- Joins a servo's arm to the horn of an elevator or rudder.
- Both pivots are 21 mm from their axes, and the axes are 38 mm apart. The surface must turn exactly as far as the arm, up to 25° each way.
- Each pivot is a shoulder screw with a shoulder 3.96 mm in diameter and 3.5 mm long, under a 6.5 mm head. Both stand on the same side.
- The servo peaks at 3 Nm, which puts up to 158 N of push or pull on the link: at 25° its lever is only 21 × cos 25° = 19 mm.
- It moves constantly in flight, in rain and dust, without lubrication.
- Four per aircraft: 160 a year.

For equal angles, arm, horn, link and base have to form a parallelogram. The eyes are therefore 38 mm apart, and both are reamed to 4.03 mm in one jig, since an error in that distance would offset the surface.

The link is a flat bar with round ends, 7.5 mm wide, laser-cut from 3.04 mm 6061-T6. Beside an eye, 3.5 × 3.04 mm remain, so 158 N give 15 MPa. The load would allow less metal, but the eyes need width to bear on.

The thickness leaves 0.46 mm of play under the screw's head, so tightening the screw can't clamp the link. Hard anodising gives the eyes a surface that wears slowly when dry. Tumbling takes off the cut edges first. The film is 30 µm thick and grows outward by half of that, which narrows each eye by 0.03 mm to its final 4 mm, 0.04 mm more than the shoulder.

CAD program (CadQuery, mm):

```python
"""Tail link."""

import cadquery as cq

PLATE = 3.04
LINK = 38
LINK_WIDE = 7.5
LINK_HOLE = 4


result = (
    cq.Workplane("XY")
    .center(LINK / 2, 0)
    .slot2D(LINK + LINK_WIDE, LINK_WIDE)
    .pushPoints([(-LINK / 2, 0), (LINK / 2, 0)])
    .circle(LINK_HOLE / 2)
    .extrude(PLATE)
)
```
